From a datum on the floor midway between the wheels (x forward, z up), this frame of a teaching robot carries two gearmotors (cases 22.4 mm high, 18.8 mm thick, x = -11 to 66, with a lug to x = -16.5 and a socket that stands 1.2 mm out of the inner face at x = 46.5, output faces at y = ±71, z = 30), whose push-on 60 mm wheels (11 mm hubs from y = ±72.4) end at y = ±80, and two 25.4 mm balls at x = 131.5, y = ±81.5, z = 12.7. Centred on x = 44 it holds a 54 x 63.5 x 1.6 mm board, underside at z = 35.4, over a 58 x 63 x 15 mm cell holder, whose cover (z = 14.6 to 17) needs three ledges 34.85 mm from the centre line; a lift's lead of six 1.1 mm wires crosses at x = 8, z = 29.5, under the lift's large gear (42 mm, axis at x = 11, z = 63.2, y = -2.8 to 2.8). The board's 8 mm barrel plug (y = 9, z = 43.5) and the holder's two 1.5 mm leads (y = 9, z = 23) leave to the rear. Clip-on brackets, with a 0.6 mm bump on top 4 to 7.8 mm in from the edge, grip edges from z = 19 to 44.4 at y = ±95.5 and x = -44.5, located every 19 mm, and pull up with 24 N at a side or twist the rear with 0.43 N m; 1,000 a year, for indoor use and tool-free assembly.

Everything must snap in, and the piece is large, so at 1,000 a year it is moulded in ABS, which springs well enough for catches. The edges become rails 12 mm wide, made as channels open below with 2.4 mm walls and a 3 mm roof: stiff against the brackets' pull, without thick places that sink.

The tool has no slides. It parts 0.6 mm above the rails' lower edge, and each catch has a window above or below it through which steel forms its back. Motors rise into pockets between slit tongues, whose catches reach 0.6 mm under the case. Each ball passes two lips that stand 0.3 mm inside its radius; a slot across the socket lets the jaws spring.

A pad 0.5 mm outside each wheel keeps it from walking off its shaft. Notches 4 mm wide in the rails' lower edge locate the brackets, and a slotted fork on each side grips the lead's wires, one above the other. The slot widens upward, so that the steel draws: it is 0.8 mm wide at its foot and just under 1 mm at the top wire, and pinches each 1.1 mm wire by at least 0.1 mm. With a foot of 1.2 mm it would be 0.1 to 0.3 mm wider than the wires, which could then rise out toward the gear.

The part in build123d (millimetres):

```python
"""Chassis."""

from functools import cache
from build123d import *

GRID = 9
THIN = 3  # of small openings and ribs
PLAY = 0.2  # between faces that slide
DRAFT, FIT_DRAFT = 1, 0.6  # of walls, and of faces that fit
ROOT_R = 0.6  # of inside corners
SHUT_DRAFT = 3  # of slits and windows, where steel shuts on steel
WEB = 2.4
RIB = 1.8
RAIL_Y, RAIL_W, RAIL_Z, RAIL_H = 95.5, 12, 19, 25.4
DECK_Z = RAIL_Z + RAIL_H
FRONT_X, REAR_X = 88, -44.5
RAIL_EDGE, RAIL_LOW_EDGE, RAIL_CORNER, RAIL_BLEND = 1.8, 0.6, 4, 2
PARTING_Z = RAIL_Z + RAIL_LOW_EDGE  # its widest line
WALL = 2
RAIL_WALL, RAIL_ROOF = 2.4, 3  # the rails are channels, open below
GROOVE_IN, GROOVE_W, GROOVE_DEPTH = 4, 3.6, 1  # for the clips, in the top of the rails
INDEX_PITCH, INDEX_W, INDEX_H = 19, 4, 1.6  # notches that locate the clips
BALL_D, BALL_X, BALL_Y = 25.4, 131.5, 81.5
SOCKET_L, SOCKET_W, SOCKET_R, SOCKET_Z, SOCKET_TURN, SOCKET_BLEND = 28.4, 23.6, 5.5, 8.8, 45, 9
ARCH_FOOT, ARCH_CROWN, ARCH_Z, BALL_CATCH, LIP_R, LIP_EDGE = 17, 12.6, 29, 0.3, 1.4, 0.8
SEAT_R, SEAT_W, SEAT_Z, LIP_TURN, LIP_ARC = BALL_D / 2 + PLAY, 20.4, 16, 35, 10  # the room in a socket, the rib that the ball bears on, and two lips
TONGUE_W, TONGUE_SLIT, CATCH, CATCH_W = 12, 1.2, 0.6, 6  # snap tongues for motors and board
WHEEL_FLOAT = 0.5  # from a wheel and the tip of its shaft to the pad that keeps it on
LEAD_X, LEAD_Y, LEAD_Z = 8, 26, 29.5  # forks that grip the lift's lead under its large gear
WHEEL_D = 60
TRACK = 155
WHEEL_W = 5
AXLE_Z = WHEEL_D / 2
HUB_D = 11
CASE_W = 22.4
CASE_T = 18.8
CASE_NOSE = 11.2
CASE_END = 25.5
TAIL_END = 66
OUTPUT_L = 9
CAN_Z = -CASE_T / 2
ENCODER_X = 48.7
MOTOR_Y = (TRACK + WHEEL_W) / 2 - OUTPUT_L  # output face of the wheel motors, whose shafts end flush with the wheels
POCKET_X, POCKET_Y = (-CASE_NOSE - PLAY, TAIL_END + PLAY), (MOTOR_Y - CASE_T - PLAY, MOTOR_Y + PLAY)  # of the left wheel motor
POCKET_FLOOR, POCKET_ROOF, TONGUE_X = AXLE_Z - CASE_W / 2 - 0.1, AXLE_Z + CASE_W / 2 + 0.1, CASE_END - TONGUE_W / 2
PH_L = 13.9
PH_W = 4.5
WIRE_D = 1.1
MOTOR_SOCKET_X = ENCODER_X - PH_W / 2
MOTOR_SOCKET_Y = -1.2
WELL_X, WELL_Z, WELL_WALL, TIE_X = 44, 13, 2.3, 32
BOARD_L = 54
BOARD_W = 63.5
BOARD_T = 1.6
BOARD_Z = 35.4
HOLDER_L = 58
HOLDER_Z = 33
BAY_L, BAY_W = HOLDER_L + 2 * PLAY, BOARD_W + 2 * PLAY
COVER_Z = 14.6
COVER_T = 2.4
COVER_TAB_X = 20
COVER_TAB_W = 5
LEDGE_Y = BAY_W / 2 + WELL_WALL + 0.6  # the cover's tabs and barb lie on ledges outside the well
SHELF = 9
JACK_W = 9
JACK_Y = 9
BRACKET = 4 * GRID
SHAFT_X = 11
FRAME_Y = -6
BRACKET_X = SHAFT_X - GRID / 2
ALONG_Y = (90, 0, 0)
SIDES = (-1, 1)  # right, left


def about(middle, width):
    return middle - width / 2, middle + width / 2


def both_sides(*shapes):
    """Features of the left side, and their mirror images."""
    return [*shapes, *[shape.mirror(Plane.XZ) for shape in shapes]]


def corners(outline):
    """The vertices at which a sketch turns sharply."""
    ends = [(edge @ t, edge % t) for edge in outline.edges() for t in (0, 1)]
    ways = lambda vertex: [way for point, way in ends if (point - Vector(vertex)).length < 0.001]
    return outline.vertices().filter_by(lambda vertex: abs(ways(vertex)[0].dot(ways(vertex)[1])) < 0.99)


def drafted(outline, base, top, angle=DRAFT, behind=0):
    """An extrusion along z that has its outline at `base`, narrows toward `top`, and runs on `behind` its base."""
    way = 1 if top > base else -1
    prism = Solid.extrude(Pos(Z=base - way * behind) * outline.face(), (0, 0, top - base + way * behind))
    return prism.draft(prism.faces().filter_by(lambda face: face.bounding_box().size.Z > 0.01), Plane((0, 0, base), z_dir=(0, 0, way)), angle)


def block(x, y, base, top, angle=DRAFT, radius=0, behind=0):
    """A drafted box between the limits x and y."""
    with BuildSketch() as plan:
        with Locations((sum(x) / 2, sum(y) / 2)):
            Rectangle(abs(x[1] - x[0]), abs(y[1] - y[0]))
        if radius:
            fillet(plan.vertices(), radius)
    return drafted(plan.sketch, base, top, angle, behind)


def pocket(x, y, floor, mouth, angle=FIT_DRAFT, radius=0):
    """A room between the limits x and y, which widens from its floor to its mouth."""
    return block(x, y, floor, mouth, -angle, radius)


def blunted(core, z, radius=ROOT_R):
    """A core with its edges rounded at that height, so that the moulding has no notch there."""
    return core.fillet(radius, core.edges().filter_by(lambda edge: all(abs((edge @ t).Z - z) < 0.01 for t in (0, 0.5, 1))))


def peg(x, y, diameter, base, top, angle=FIT_DRAFT):
    """A drafted boss, or the pin that cores a hole."""
    with BuildSketch() as plan:
        with Locations((x, y)):
            Circle(diameter / 2)
    return drafted(plan.sketch, base, top, angle)


@cache
def catch_way(height):
    """The way of the steel that comes down a wall at y = 0 and forms the back of a catch at z = 0."""
    with BuildPart() as way:
        add(pocket(about(0, CATCH_W + 1.2), (-THIN, WALL), 0, height, SHUT_DRAFT))
        add(pocket(about(0, 3 * CATCH_W), (0, 2 * THIN), 0, height), mode=Mode.INTERSECT)
    return way.part


def socket_place(side):
    return Location((BALL_X, side * BALL_Y, 0), (0, 0, -side * SOCKET_TURN))


@cache
def socket_arch():
    """The slot across a socket, which lets its jaws spring."""
    with BuildPart() as slot:
        with BuildSketch(Plane.XZ) as arch:
            flank = [(ARCH_FOOT, 0), (ARCH_FOOT, SOCKET_Z - PLAY), (ARCH_FOOT / 2, SOCKET_Z - PLAY), (ARCH_CROWN / 2, ARCH_Z)]
            Polygon(*flank, *[(-x, z) for x, z in reversed(flank)], align=None)
            fillet(arch.vertices().group_by(Axis.Y)[-1], 5.5)
            fillet(arch.vertices().group_by(Axis.Y)[1].sort_by(Axis.X)[1:3], LIP_R)
        extrude(amount=SOCKET_W, both=True)
        add(pocket(about(0, 3 * ARCH_FOOT), about(0, SOCKET_W), ARCH_Z + 1, 1, SHUT_DRAFT), mode=Mode.INTERSECT)
    return slot.part


def lip_places():
    return [socket_place(1) * Rot(Z=LIP_TURN + turn) for turn in (0, 180)]


@cache
def ball_seat():
    """A rib under a socket's roof, on which the ball bears."""
    with BuildPart() as rib:
        add(block(about(0, 2 * SEAT_R + 0.6), about(0, RIB), DECK_Z - WEB, SEAT_Z, FIT_DRAFT))
        with Locations((0, 0, BALL_D / 2)):
            Cylinder(SEAT_R, SEAT_W, rotation=ALONG_Y, mode=Mode.SUBTRACT)
        add(socket_arch(), mode=Mode.SUBTRACT)
    return rib.part


@cache
def ball_lip():
    """One of the two lips that a ball snaps past."""
    tip = BALL_D / 2 - BALL_CATCH
    with BuildPart() as lip:
        with BuildSketch(Plane.XZ.rotated((0, 0, -LIP_ARC / 2))):
            Polygon((tip, SOCKET_Z + 0.3), (SEAT_R + PLAY, SOCKET_Z), (SEAT_R + PLAY, SOCKET_Z + 2), (tip, SOCKET_Z + 0.7), align=None)
        revolve(axis=Axis.Z, revolution_arc=LIP_ARC)
    return lip.part


@cache
def chassis_cores():
    """The rooms, slits and notches that open downward."""
    inner, roof, below = RAIL_Y - RAIL_W, DECK_Z - RAIL_ROOF, WELL_Z - 1
    (x0, x1), (y0, y1), bay_x = POCKET_X, POCKET_Y, about(WELL_X, BAY_L)
    with BuildSketch() as channel:
        with Locations((REAR_X + RAIL_WALL, 0)):
            Rectangle(BALL_X - SOCKET_R - REAR_X - RAIL_WALL, 2 * (RAIL_Y - RAIL_WALL), align=(Align.MIN, Align.CENTER))
        with Locations((FRONT_X - RAIL_WALL, 0)):
            RectangleRounded(BALL_X, 2 * (inner + RAIL_WALL), RAIL_BLEND + RAIL_WALL, align=(Align.MIN, Align.CENTER), mode=Mode.SUBTRACT)
        with Locations(((FRONT_X + REAR_X) / 2, 0)):
            RectangleRounded(FRONT_X - REAR_X - 2 * (RAIL_W - RAIL_WALL), 2 * (inner + RAIL_WALL), RAIL_BLEND + RAIL_WALL, mode=Mode.SUBTRACT)
        with Locations(socket_place(-1), socket_place(1)):
            RectangleRounded(SOCKET_L, SOCKET_W, 1, mode=Mode.SUBTRACT)
        with Locations((bay_x[1] + WELL_WALL + 0.1, 0)):
            Rectangle(RAIL_W / 2, BAY_W + 1, align=(Align.MIN, Align.CENTER))
        fillet(corners(channel), 1.1)
    with BuildSketch() as seat:
        Circle(SEAT_R)
        Rectangle(2 * BALL_D, SEAT_W, mode=Mode.INTERSECT)
    with BuildSketch(Plane.XZ.offset(-y1 + 1)) as hub_way:
        Polygon((-HUB_D / 2 - 1.6, below), (HUB_D / 2 + 1.6, below), (HUB_D / 2 + 0.3, AXLE_Z + HUB_D / 2 + 0.6), (-HUB_D / 2 - 0.3, AXLE_Z + HUB_D / 2 + 0.6), align=None)
        fillet(hub_way.vertices().group_by(Axis.Y)[-1], HUB_D / 2)
    side_notches = [BRACKET_X + (k - 1.5) * INDEX_PITCH for k in range(8)]
    front_notches = [k * INDEX_PITCH for k in range(-3, 4)]
    rear_notches = [side * (FRAME_Y - BRACKET / 2 + (0.5 - k) * INDEX_PITCH) for side in SIDES for k in range(4)]
    notch = block(about(RAIL_WALL / 2, 3 * RAIL_WALL), about(0, INDEX_W), RAIL_Z, RAIL_Z + INDEX_H, 35)
    return [
        # channels under the rails; the front one is wider where the well's wall closes it
        blunted(drafted(channel.sketch, PARTING_Z, roof, behind=1), roof),
        *[Pos(FRONT_X, y) * Rot(Z=180) * notch for y in front_notches], *[Pos(REAR_X, y) * notch for y in rear_notches],
        # the holder's bay, the way for its leads, and the ways for the cover's tabs and barb
        pocket(bay_x, about(0, BAY_W), HOLDER_Z, below, radius=1),
        pocket(about(bay_x[0], 2 * THIN), about(JACK_Y, 6), RAIL_Z + 7, below, SHUT_DRAFT),
        *[pocket(about(x, COVER_TAB_W + 0.6), (side * (BAY_W / 2 - 1), side * (LEDGE_Y - PLAY)), COVER_Z + COVER_T + 1, below, SHUT_DRAFT) for x, side in cover_catches()],
        *both_sides(
            socket_place(1) * blunted(drafted(seat.sketch, SOCKET_Z, roof, behind=1), roof), socket_place(1) * socket_arch(),
            *[Pos(x, RAIL_Y) * Rot(Z=-90) * notch for x in side_notches],
            # a motor's pocket, the hollows behind and before it, and the ways for its lug, its socket and the wheel's hub
            blunted(pocket(POCKET_X, POCKET_Y, POCKET_ROOF, below, radius=2 * ROOT_R), POCKET_ROOF),
            *[blunted(pocket(x, POCKET_Y, POCKET_ROOF, below, radius=1), POCKET_ROOF) for x in ((REAR_X + RAIL_W - 0.4, x0 - WALL), (x1 + WALL, FRONT_X - RAIL_W + 0.4))],
            pocket(about(x0, 4 * WALL), about(MOTOR_Y + CAN_Z, THIN), AXLE_Z + THIN, below),
            pocket(about(MOTOR_SOCKET_X, PH_W + 2), (y0 - WEB, y0 + 1), AXLE_Z - MOTOR_SOCKET_Y + PH_L / 2 + 0.5, below, SHUT_DRAFT),
            Solid.extrude(hub_way.sketch.face(), (0, 3 * WALL, 0)) & pocket(about(0, 2 * HUB_D), (y0, y1 + WEB), POCKET_ROOF, below, SHUT_DRAFT),
            # slits beside the motor's tongues
            *[pocket(about(TONGUE_X + side * (TONGUE_W + TONGUE_SLIT) / 2, TONGUE_SLIT), y, POCKET_ROOF - 2, below, SHUT_DRAFT) for side in SIDES for y in ((y0 - WEB, y0 + 1), (y1 - 1, y1 + WEB))],
            # under the board's catch, and under the tie, where the lift's lead passes
            Location((WELL_X, BAY_W / 2 + 0.1, BOARD_Z + BOARD_T + 0.1), (180, 0, 0)) * catch_way(BOARD_Z + BOARD_T - below),
            pocket(about(TIE_X, THIN), (LEDGE_Y + WEB, y0 - 2 * WEB), HOLDER_Z, RAIL_Z - 1, SHUT_DRAFT)),
    ]


@cache
def chassis_windows():
    """The rooms and slits that open upward; those over catches and ledges let the mould draw without slides."""
    above, (y0, y1), bay_x = DECK_Z + 1, POCKET_Y, about(WELL_X, BAY_L)
    with BuildPart() as over_lip:
        add(pocket((SEAT_R - WALL, SEAT_R + 1), about(0, THIN), SOCKET_Z + 0.3, above, SHUT_DRAFT))
        add(peg(0, 0, 2 * SEAT_R + 0.1, SOCKET_Z, above, -FIT_DRAFT), mode=Mode.INTERSECT)
    return [
        # the board's room, and the way for the large gear and the barrel plug
        pocket(bay_x, about(0, BAY_W), HOLDER_Z, above, radius=1),
        pocket(about(bay_x[0], 2 * THIN), about(JACK_Y - 3.5, 2 * JACK_W), BOARD_Z + THIN, above, DRAFT),
        *[pocket(about(x, COVER_TAB_W + 0.6), (side * (LEDGE_Y - 0.3), side * (LEDGE_Y + THIN)), COVER_Z, PARTING_Z, SHUT_DRAFT) for x, side in cover_catches()],
        *both_sides(
            *[place * over_lip.part for place in lip_places()],
            *[Location((TONGUE_X, y, POCKET_FLOOR - 0.5), (0, 0, turn)) * catch_way(above - POCKET_FLOOR) for y, turn in ((y0 - 0.3, 0), (y1 + 0.3, 180))],
            # slits beside the board's tongue, and the slot that grips the lift's lead, six wires one over the other: narrower than a wire up to its mouth
            *[pocket(about(WELL_X + side * (TONGUE_W + TONGUE_SLIT) / 2, TONGUE_SLIT), (BAY_W / 2 - 1, BAY_W / 2 + WEB), RAIL_Z + 2, above, SHUT_DRAFT) for side in SIDES],
            pocket(about(LEAD_X, WIRE_D - 0.3), about(LEAD_Y, 2 * WEB), LEAD_Z - 4.5, above)),
    ]


def cover_catches():
    """Place and side of the battery cover's two tabs and its barb."""
    return [(WELL_X - COVER_TAB_X, -1), (WELL_X + COVER_TAB_X, -1), (WELL_X, 1)]


@cache
def socket_plan():
    """Both sockets, turned inward and flush with the outside of the side rails."""
    with BuildSketch() as plan:
        with Locations(socket_place(-1), socket_place(1)):
            RectangleRounded(SOCKET_L, SOCKET_W, SOCKET_R)
        Rectangle(4 * BALL_X, 2 * RAIL_Y, mode=Mode.INTERSECT)
        fillet([v for v in plan.vertices() if abs(v.Y) > RAIL_Y - 0.01 and v.X > BALL_X], SOCKET_BLEND)
    return plan.sketch


inner, (y0, y1) = RAIL_Y - RAIL_W, POCKET_Y
well_x, well_y, housing = about(WELL_X, BAY_L + 2 * WELL_WALL), about(0, BAY_W + 2 * WELL_WALL), (y0 - WEB, y1 + WEB)
with BuildPart() as chassis:
    # rails, with an arm and a ball socket at each front corner
    with BuildSketch(mode=Mode.PRIVATE) as plan:
        with Locations((REAR_X, 0)):
            Rectangle(BALL_X - SOCKET_R - REAR_X, 2 * RAIL_Y, align=(Align.MIN, Align.CENTER))
        fillet(plan.vertices().group_by(Axis.X)[0], RAIL_CORNER)
        with Locations((FRONT_X, 0)):
            RectangleRounded(BALL_X, 2 * inner, RAIL_BLEND, align=(Align.MIN, Align.CENTER), mode=Mode.SUBTRACT)
        add(socket_plan())
    add(drafted(plan.sketch, PARTING_Z, DECK_Z))
    chamfer(chassis.faces().sort_by(Axis.Z)[-1].edges(), RAIL_EDGE)
    # between the rails stand the well, the motors' housings and two ties
    with BuildSketch(mode=Mode.PRIVATE) as openings:
        with Locations(((FRONT_X + REAR_X) / 2, 0)):
            RectangleRounded(FRONT_X - REAR_X - 2 * RAIL_W, 2 * inner, RAIL_BLEND)
        with Locations((well_x[0], 0)):
            RectangleRounded(FRONT_X, 2 * well_y[1], WALL, align=(Align.MIN, Align.CENTER), mode=Mode.SUBTRACT)
        with Locations(*[(0, side * sum(housing) / 2) for side in SIDES]):
            Rectangle(2 * FRONT_X, housing[1] - housing[0], mode=Mode.SUBTRACT)
        with Locations((TIE_X, 0)):
            Rectangle(WEB, 2 * y0, mode=Mode.SUBTRACT)
        fillet(corners(openings), 2 * ROOT_R)
    add([drafted(opening, PARTING_Z, DECK_Z + 1, -DRAFT) for opening in openings.faces()], mode=Mode.SUBTRACT)
    # the rails' lower edge, and the sockets' jaws
    with BuildPart():
        add(drafted(plan.sketch, PARTING_Z, RAIL_Z, 45))
        add(pocket((REAR_X + RAIL_W, FRONT_X - RAIL_W), (-inner, inner), PARTING_Z, RAIL_Z - 1, DRAFT, RAIL_BLEND), mode=Mode.SUBTRACT)
    for outline in socket_plan().faces():
        with BuildPart():
            add(drafted(outline, PARTING_Z, SOCKET_Z, FIT_DRAFT))
            fillet(edges().group_by(Axis.Z)[0], LIP_EDGE)
    # the clips' grooves on top
    with BuildSketch(Plane.XY.offset(DECK_Z)):
        arm_end, middle = BALL_X - SOCKET_L / 2 - 4, GROOVE_IN + GROOVE_W / 2
        with Locations(*[((REAR_X + RAIL_W + arm_end) / 2, side * (RAIL_Y - middle)) for side in SIDES]):
            Rectangle(arm_end - REAR_X - RAIL_W, GROOVE_W)
        with Locations((REAR_X + middle, 0), (FRONT_X - middle, 0)):
            Rectangle(GROOVE_W, 2 * inner - 2 * WALL)
    extrude(amount=-GROOVE_DEPTH, mode=Mode.SUBTRACT)
    # the well's skirt, with a strap for each catch of its cover
    add(block(well_x, well_y, PARTING_Z, WELL_Z, FIT_DRAFT, WALL))
    add([block(about(x, COVER_TAB_W + 2 * WEB), (side * (BAY_W / 2 + 1), side * (LEDGE_Y + RIB)), PARTING_Z, WELL_Z) for x, side in cover_catches()])
    # the housings' lower edges with the feet of their tongues, pads outside the wheels' hubs, and forks for the lift's lead
    add(both_sides(
        block((REAR_X + RAIL_W - 1.5, FRONT_X - RAIL_W + 1.5), housing, PARTING_Z, RAIL_Z),
        block(about(TONGUE_X, TONGUE_W), (housing[0] + 0.1, housing[1] - 0.1), RAIL_Z, POCKET_FLOOR - 1.7),
        block(about(0, WEB), ((TRACK + WHEEL_W) / 2 + WHEEL_FLOAT - 0.1, inner + 1), PARTING_Z, AXLE_Z + HUB_D / 2, FIT_DRAFT),
        block((LEAD_X - 3.5, well_x[0] + 1), about(LEAD_Y, WEB), PARTING_Z, LEAD_Z + 6.5)))
    add(chassis_cores(), mode=Mode.SUBTRACT)
    add(chassis_windows(), mode=Mode.SUBTRACT)
    # what the balls bear on, and their lips
    add(both_sides(socket_place(1) * ball_seat(), *[place * ball_lip() for place in lip_places()]))
    # corner shelves between holder and board, with ribs that locate the board
    with BuildSketch(Plane.XY.offset(HOLDER_Z)):
        with Locations((WELL_X, 0)):
            Rectangle(BAY_L + 1, BAY_W + 1)
            with BuildSketch(mode=Mode.PRIVATE) as opening:
                Rectangle(BAY_L + 2, BAY_W + 2)
                chamfer(opening.vertices(), SHELF + 2)
            add(opening.sketch, mode=Mode.SUBTRACT)
    extrude(amount=BOARD_Z - HOLDER_Z)
    add(both_sides(*[block((WELL_X + side * (BOARD_L / 2 + PLAY), WELL_X + side * (BAY_L / 2 + 1)), about(BOARD_W / 2 - 4.5, RIB), BOARD_Z, BOARD_Z + THIN) for side in SIDES]))
    # the tongues' catches
    with BuildSketch(Plane.YZ.offset(TONGUE_X)):
        for y, way in ((y0, 1), (y1, -1), (-y0, -1), (-y1, 1)):
            root, reach = y - way * 0.5, y + way * (PLAY + CATCH)
            Polygon(*[(root, POCKET_FLOOR - 1.7), (reach, POCKET_FLOOR - 0.5), (reach, POCKET_FLOOR - 0.2), (root, POCKET_FLOOR + 1.1)][::way], align=None)
    extrude(amount=CATCH_W / 2, both=True)
    with BuildSketch(Plane.YZ.offset(WELL_X)):
        for side in SIDES:
            root, reach, under = side * (BAY_W / 2 + 0.3), side * (BOARD_W / 2 - CATCH), BOARD_Z + BOARD_T + 0.1
            Polygon(*[(root, under), (root, under + 2.9), (reach, under + 0.5), (reach, under)][::side], align=None)
    extrude(amount=CATCH_W / 2, both=True)

result = chassis.part
```
